Datum: centre of the ball; z up, face toward −y. Sizes in mm.

- Forms the lower outside of a small floor robot, a ball of radius 47.5.
- Visor above: they meet on a B-spline of latitudes −15, −12.5, −8, −2.5, 1, 3, 4, 5.5, 7.5, 9.5, 13, 17, 19.5, every 15° from face to back. Behind its skin the visor leaves room out to radius 46.1 and 1.8 high, about an axis leaning 15° forward.
- Chassis: four 1.5 thick ears with undersides at (±31, −21.5, −16.5) and (±9, 36.5, −16.5), square to that axis.
- Tracks below reach x ±25.5 and y ±27.5; the belly cover ends at y ±34.4.
- Inside, ballast reaches radius 44.5. Two spinning magnets, 9 across with 0.3 chamfers, end at x ±39.3 on y 15.5, z −9.1.
- Takes 100 N down on its rim, and bumps of a 282 g robot at 0.57 m/s.
- 100,000 a year.

This shell takes the bumps, so it is PC-ABS, injection moulded, with a 2.3 mm wall. That leaves 0.7 mm to the ballast.

The magnets' edges reach radius 45.1, almost the wall's inner face at 45.2. Rather than thin the whole shell, I hollow a shallow dish over each. It leaves 1.7 mm of wall and 0.7 mm of air.

The mould opens along the axis that leans 15° forward. Bosses, ribs and seam face all follow that axis, so none needs a slide. A tongue 1.0 to 1.3 mm thick, thinnest near its foot on the front cheeks, stands 1.6 mm above the seam and laps behind the visor. As drawn, its inner face on those cheeks curves back in by 0.3 mm toward the tip, an undercut that catches on the core. That face must keep the core's 1° draft right up to the tip, which leaves the tongue 1.0 mm thick there.

Four 4.2 mm bosses, each tied to the wall by a rib, take 2 mm thread-forming screws. At 100 N over the ball's centre the front two hold most, 100 × 36.5 / 58 / 2 = 31 N each over some 25 mm² of thread, or 1.3 MPa.

The opening below is 58 mm wide outside. Its edge is square to the ball and stays about 2 mm clear of the tracks' sides.

CAD program (build123d, mm):

```python
"""Lower shell."""

import math
from functools import cache
from build123d import *

BALL_R = 47.5
BALL_Z = 41.7
WALL = 2.0
LOWER_INNER_R = BALL_R - 2.3  # the lower shell takes the knocks
DRAFT = 1.0
LOWER_SEAM = (-15, -12.5, -8, -2.5, 1, 3, 4, 5.5, 7.5, 9.5, 13, 17, 19.5)  # latitudes, every 15 degrees of azimuth
SHELL_TILT = 15  # lower shell and visor leave their moulds leaning forward
TONGUE_R = 44.8
TONGUE_T = 1.0
TONGUE_H = 1.6
OPENING_X, OPENING_Y, OPENING_BOW, OPENING_CORNER = 29, 34.6, 5.2, 3
BELLY_X = 15.5
AXLE_Y, AXLE_Z = 15, 12.5
MODULE = 0.4
PINION_TEETH, CLUSTER_TEETH, OUTPUT_TEETH = 10, 30, 28
TRAIN_BEARINGS = (120, 45, 100)  # from each gear to the next faster one, degrees up from the rear
LEAD_IN = 0.3
MOTOR_L = 20
MAGNET_D = 9
MAGNET_T = 1.5
MAGNET_GAP = 1.5
ENCODER_T = 0.8
MAGNET_Z = MOTOR_L + ENCODER_T + MAGNET_GAP
MAGNET_DISH_R, MAGNET_DISH_DEPTH = 30, 0.6  # a shallow dish inside the lower shell keeps each magnet clear of the wall
FRAME_X1 = BELLY_X
SHELL_SCREWS, SHELL_BOSS_Z = ((31, -21.5), (-31, -21.5), (9, 36.5), (-9, 36.5)), 25.2
BIG_PILOT = 1.6
BOSS_D = 4.2
PILOT_DEPTH = 5.4
X = Vector(1, 0, 0)
Z = Vector(0, 0, 1)
SIDES = (1, -1)
SHELL_PLANE = Plane(Rot(SHELL_TILT, 0, 0))


def toward(azimuth, latitude):
    a, b = math.radians(azimuth), math.radians(latitude)
    return Vector(math.sin(a) * math.cos(b), -math.cos(a) * math.cos(b), math.sin(b))


def seam(rows, azimuth):
    """Latitude of a seam: a cubic B-spline on its rows, mirrored about the middle plane."""
    last = len(rows) - 1
    k, t = divmod(abs((azimuth + 180) % 360 - 180) / 180 * last, 1)
    weights = ((1 - t) ** 3, 3 * t**3 - 6 * t**2 + 4, -3 * t**3 + 3 * t**2 + 3 * t + 1, t**3)
    return sum(w * rows[last - abs(last - abs(int(k) + i - 1))] for i, w in enumerate(weights)) / 6


def loop(points):
    return Wire([Edge.make_spline(points, periodic=True, parameters=list(range(len(points) + 1)))])


def ball(radius):
    return Solid.make_sphere(radius).rotate(Axis.Z, 90)


def wedge_through(rays, up):
    """What a cone from the ball's centre through these directions takes in, on the side up (1) or down (-1)."""
    flat = lambda spread, z: loop([Vector(r.X * spread, r.Y * spread, z * up) for r in rays])
    return Solid.make_loft([flat(20, 16), loop([r * 38 for r in rays]), loop([r * 100 for r in rays]), flat(110, 120)], ruled=True)


@cache
def under_lower_seam(lift=0.0):
    """All that lies below the lower seam, whose face is square to the shell's axis."""
    rim = [SHELL_PLANE.to_local_coords(toward(a, seam(LOWER_SEAM, a)) * BALL_R) for a in range(-180, 180, 5)]
    ring = lambda spread, z=None: loop([SHELL_PLANE.from_local_coords((p.X * spread, p.Y * spread, p.Z + lift if z is None else z)) for p in rim])
    return Solid.make_loft([ring(0.7, -15), ring(0.8), ring(1.2), ring(1.3, -60)], ruled=True)


@cache
def gear_opening(inset=0.0):
    """The opening round the tracks and the belly, its edge square to the ball."""
    x, y = OPENING_X - inset, OPENING_Y - inset
    ends = [Edge.make_three_point_arc((s * x, s * (y - OPENING_BOW)), (0, s * y), (-s * x, s * (y - OPENING_BOW))) for s in SIDES]
    plan = Face(Wire([ends[0], Edge.make_line(ends[0] @ 1, ends[1] @ 0), ends[1], Edge.make_line(ends[1] @ 1, ends[0] @ 0)]))
    outline = plan.fillet_2d(OPENING_CORNER, plan.vertices()).outer_wire()
    points = [outline.position_at(k / 140) for k in range(140)]
    return wedge_through([Vector(p.X, p.Y, -math.sqrt(BALL_R**2 - p.length**2)) / BALL_R for p in points], -1)


def step(point, distance, bearing):
    return point[0] + distance * math.cos(math.radians(bearing)), point[1] + distance * math.sin(math.radians(bearing))


AXLE = (AXLE_Y, AXLE_Z)
SECOND_AXIS = step(AXLE, MODULE * (OUTPUT_TEETH + PINION_TEETH) / 2, TRAIN_BEARINGS[0])
FIRST_AXIS = step(SECOND_AXIS, MODULE * (CLUSTER_TEETH + PINION_TEETH) / 2, TRAIN_BEARINGS[1])
MOTOR_AXIS = step(FIRST_AXIS, MODULE * (CLUSTER_TEETH + PINION_TEETH) / 2, TRAIN_BEARINGS[2])
FOOT = (Align.CENTER, Align.CENTER, Align.MIN)


def post(plane, spots, d, root, tip, draft=DRAFT, mode=Mode.ADD):
    """Round bosses or cored holes along the plane's normal: d across at the tip, wider toward the root."""
    wide = d / 2 + abs(tip - root) * math.tan(math.radians(draft))
    with Locations(*[Location(plane) * Pos(u, v, min(root, tip)) for u, v in spots]):
        if draft:
            Cone(*((wide, d / 2) if tip > root else (d / 2, wide)), abs(tip - root), align=FOOT, mode=mode)
        else:
            Cylinder(d / 2, abs(tip - root), align=FOOT, mode=mode)


def pocket(plane, spots, d, mouth, floor, draft=DRAFT):
    post(plane, spots, d, mouth, floor, draft, Mode.SUBTRACT)


def lead_in(plane, spots, d, mouth, way):
    """Chamfers the mouths of holes that run along the normal (1) or against it (-1)."""
    pocket(plane, spots, d - 0.2, mouth, mouth + way * (LEAD_IN + 0.1), 45)


def pilot(plane, spots, d, mouth, way, depth=PILOT_DEPTH):
    """Cored holes for thread-forming screws, d across at half their depth, running along the normal (1) or against it (-1)."""
    pocket(plane, spots, d - 0.05, mouth, mouth + way * depth, 0.5)
    lead_in(plane, spots, d, mouth, way)


def pad(plane, spots, size, root, tip, draft=DRAFT, mode=Mode.ADD):
    """Rectangular ribs, walls or windows along the plane's normal: size at the tip, wider toward the root."""
    more = 2 * abs(tip - root) * math.tan(math.radians(draft))
    ends = [Wire.make_rect(size[0] + grow, size[1] + grow, Plane.XY.offset(z)) for z, grow in ((root, more), (tip, 0))]
    block = Solid.make_loft(ends, ruled=True) if draft else Solid.extrude(Face(ends[0]), Z * (tip - root))
    with Locations(*[Location(plane) * Pos(u, v) for u, v in spots]):
        add(block, mode=mode)


ORIGIN = [(0, 0)]


def shell_boss_plane(x, y):
    return Plane((x, y, SHELL_BOSS_Z - BALL_Z), X, SHELL_PLANE.z_dir)


def magnet_dish(side, more=0.0):
    """The ball that hollows the wall, deepest over the outer rim of an encoder magnet."""
    axis = Vector(0, MOTOR_AXIS[0], MOTOR_AXIS[1] - BALL_Z)
    rim = X * side * (FRAME_X1 + MAGNET_Z + MAGNET_T) + axis + axis.normalized() * MAGNET_D / 2
    return Pos(rim.normalized() * (LOWER_INNER_R + MAGNET_DISH_DEPTH - MAGNET_DISH_R)) * ball(MAGNET_DISH_R + more).rotate(Axis.Z, 180)


with BuildPart() as room:
    add(ball(LOWER_INNER_R))
    for side in SIDES:
        add(magnet_dish(side))
    post(SHELL_PLANE, ORIGIN, 2 * (TONGUE_R - 1), 20, -BALL_R, mode=Mode.INTERSECT)
with BuildPart() as rebate:
    post(SHELL_PLANE, ORIGIN, 2 * BALL_R + 4, -5, 20, 0)
    pocket(SHELL_PLANE, ORIGIN, 2 * (TONGUE_R + TONGUE_T) - 0.3, -5, 20, 0.5)
    add(under_lower_seam(), mode=Mode.SUBTRACT)
with BuildPart() as bosses:  # for the chassis, each tied to the wall by a rib
    for x, y in SHELL_SCREWS:
        seat = shell_boss_plane(x, y)
        spot = SHELL_PLANE.to_local_coords(seat.origin)
        post(seat, ORIGIN, BOSS_D, -22, 0)
        pad(Location(seat) * Rot(0, 0, math.degrees(math.atan2(spot.Y, spot.X))), [(5, 0)], (9, 1.1), -22, -1.5, 0.5)
    add(ball(BALL_R - WALL / 2), mode=Mode.INTERSECT)
with BuildPart() as shell:
    add(ball(BALL_R))
    add(room.part, mode=Mode.SUBTRACT)
    add(under_lower_seam(TONGUE_H), mode=Mode.INTERSECT)
    add(rebate.part, mode=Mode.SUBTRACT)
    add(bosses.part)
    for x, y in SHELL_SCREWS:
        pilot(shell_boss_plane(x, y), ORIGIN, BIG_PILOT, 0, -1)
    add(gear_opening(), mode=Mode.SUBTRACT)

result = shell.part
```
